The openings between the legs of a router's welded steel bed are closed by thin cover panels. This piece holds one end of a panel.

- The opening is 220 mm high, between a tie below and a beam above. At its end stands the flat side of a steel leg.
- The panel is 1.5 mm thick and weighs up to 3.2 kg. It ends 2 mm short of the leg. Its inner face lies 22 mm behind the leg's outer face.
- Each panel end has two 5.5 mm holes, 150 mm apart, centred in the opening's height and 15 mm from the leg.
- The panel must come off from outside, with no hand behind it.
- Wood dust, indoors.
- 1200 a year, ten to a machine.

The load is only a light panel, so the thread decides the size. With no access behind, the screws need a fixed thread, and the 1.5 mm panel can't provide it. A 30 x 5 mm flat bar of S235 gives an M5 screw six turns (5 / 0.8).

The bar is sawn to 210 mm, which leaves 5 mm free at each end of the opening, and its long edge is welded to the leg, from inside the bed. The bead must lie behind the bar: in front, it would sit under the panel's end, 2 mm from the leg, and hold the panel off. At 30 mm wide, its centre line falls on the panel's holes, 15 mm from the leg.

The two M5 holes, 150 mm apart, are drilled and tapped after welding, so the weld's pull can't shift them. They run right through, which makes tapping easy and lets dust out. The piece is painted with the bed, with its two threads plugged, as paint would jam the screws.

CAD program (FreeCAD, mm):

```python
"""Panel tab."""

import FreeCAD as App
import Part
from FreeCAD import Vector

TAB_W, TAB_L, TAB_T, TAB_HOLES = 30, 210, 5, 150
PANEL_SCREW_D = 5

tab = Part.makeBox(TAB_W, TAB_L, TAB_T, Vector(-TAB_W / 2, -TAB_L / 2, 0))

# Threads that run through the wall that the screws enter.
for y in (-TAB_HOLES / 2, TAB_HOLES / 2):
    tab = tab.cut(Part.makeCylinder(PANEL_SCREW_D / 2, TAB_T + 2, Vector(0, y, -1)))

result = tab
Part.show(result)
```
